Two fans blow warm air out through grilles in a controller's rear wall. Each needs a holder that also keeps the exhaust from turning back into the case. One design must serve both places.
- Datum: fan axis (x, to the right seen from behind), rear wall's inner face (y, forwards), floor's top (z).
- Fan: 80 × 80 × 25 mm, 74 g, bore 76.4 mm, M4 holes on a 71.5 mm square; y 5 to 30, centre z 51.5.
- Grille: x ±50, z 15 to 115.
- Floor studs: M4, x ±22, y 41.
- Wall pillar: M4, ending at y 30, z 98; x -10.5 at the left fan, 21 at the right.
- Fan lead: grommet for a 14 mm hole, x 5, z 102.5.
- Push-in tie saddles, 4.8 mm holes: x ±32, z 96.5 and 107.5.
- Room: x ±44, y up to 49.5, z up to 117.5.
- 1,000 a year, room air 5 to 40 °C.

Holding the fan takes only a plate, but the exhaust needs walls round it. So the plate stands in front of the fan, and its top and sides fold back towards the rear wall as a hood. They stop 0.3 mm short of it, which leaves little way back for warm air there and still lets the bracket drop in.

The hood is 87 mm wide, close to the 88 mm available. The grille is wider, so two columns of slots on each side stay outside and may let a little air return. The top's inner face is level with the grille's upper edge, at z 115.

It is 1.5 mm DC01 steel, laser-cut, folded and zinc plated. The hood's flanges end 3 mm short of its corners, so the folds don't collide and nothing needs welding. This leaves a slot 3 mm high under each side and one 2 mm wide along each upper edge. Together they open some 300 mm², against about 3,200 mm² of open grille behind the hood, so some warm air can return there too.

A foot folds forwards to the two studs, where a nut can be reached from above. Both pillar holes are in every bracket, and so are all four saddle holes. That makes the left and right brackets one piece.

CAD program (OpenSCAD, mm):

```openscad
// Fan bracket. y = 0 is the rear wall's outer face and z = 0 the floor's underside, so y and z are 1.5 mm more than in the brief.
// GRILLE_X and the x of GRILLE_SCREWS are measured from the case's left wall.

$fn = 96;

SHEET = 1.5;  // every inside radius is one thickness
ROUND = 2 * SHEET;
GAP = 0.3;
CLEAR_4 = 4.5;
GRILLE_X = [65, 261.5];
GRILLE_SCREWS = [[54.5, 99.5], [282.5, 99.5]];
FAN_T = 25;
FAN_PITCH = 71.5;
FAN_BORE = 76.4;
FAN_Y = 6.5;
FAN_Z = 53;
BRACKET_Y = FAN_Y + FAN_T;
BRACKET_W = 87;
BRACKET_H = 118;
FOOT = 17;
BRACKET_STUDS = [for (s = [-1, 1]) [s * 22, BRACKET_Y + 11]];
FAN_LEAD = [5, 104];
LEAD_GROMMET = [14, 10, 18];
SADDLE_X = 32;
SADDLE_Z = [98, 109];
SADDLE_HOLE = 4.8;
BRACKET_SADDLES = [for (z = SADDLE_Z, s = [-1, 1]) [s * SADDLE_X, z]];
eps = 0.1;

half = BRACKET_W / 2;
y = BRACKET_Y;
top = BRACKET_H;
xs = [ROUND - half, half - ROUND];
ys = [SHEET + GAP, y + SHEET - ROUND];
zs = [SHEET + ROUND, top - ROUND];
pillars = [for (i = [0, 1]) [GRILLE_SCREWS[i][0] - GRILLE_X[i], GRILLE_SCREWS[i][1]]];  // one for either grille

// The section of a flat of sheet between the given faces.
module flat(us, vs) {
    translate([min(us), min(vs)])
        square([abs(us[1] - us[0]), abs(vs[1] - vs[0])]);
}

// The section of a right-angle bend whose outer faces would meet at corner; inward is the diagonal into the corner.
module bend(corner, inward) {
    translate(corner + ROUND * inward)
        intersection() {
            difference() {
                circle(ROUND);
                circle(SHEET);
            }
            flat([0, -inward[0] * ROUND], [0, -inward[1] * ROUND]);
        }
}

// Foot, plate and top, seen along x.
module upright_section() {
    flat([y + ROUND, y + FOOT], [SHEET, 2 * SHEET]);
    bend([y, SHEET], [1, 1]);
    flat([y, y + SHEET], zs);
    bend([y + SHEET, top], [-1, -1]);
    flat(ys, [top - SHEET, top]);
}

// Plate and both sides, seen from above.
module side_section() {
    flat(xs, [y, y + SHEET]);
    for (s = [-1, 1]) {
        bend([s * half, y + SHEET], [-s, -1]);
        flat([s * half, s * (half - SHEET)], ys);
    }
}

// A hole through the plate, at the given x and z.
module rear_hole(place, d) {
    translate([place[0], y - eps, place[1]])
        rotate([-90, 0, 0])
            cylinder(d = d, h = SHEET + 2 * eps);
}

difference() {
    union() {
        translate([xs[0], 0, 0])
            rotate([90, 0, 90])
                linear_extrude(xs[1] - xs[0])
                    upright_section();
        translate([0, 0, zs[0]])
            linear_extrude(zs[1] - zs[0])
                side_section();
    }

    rear_hole([0, FAN_Z], FAN_BORE, $fn = 192);
    for (i = [-1, 1], j = [-1, 1])
        rear_hole([i * FAN_PITCH / 2, FAN_Z + j * FAN_PITCH / 2], CLEAR_4);
    for (p = pillars)
        rear_hole(p, CLEAR_4);
    for (p = BRACKET_SADDLES)
        rear_hole(p, SADDLE_HOLE);
    rear_hole(FAN_LEAD, LEAD_GROMMET[0]);

    for (p = BRACKET_STUDS)
        translate([p[0], p[1], SHEET - eps])
            cylinder(d = CLEAR_4, h = SHEET + 2 * eps);
}
```
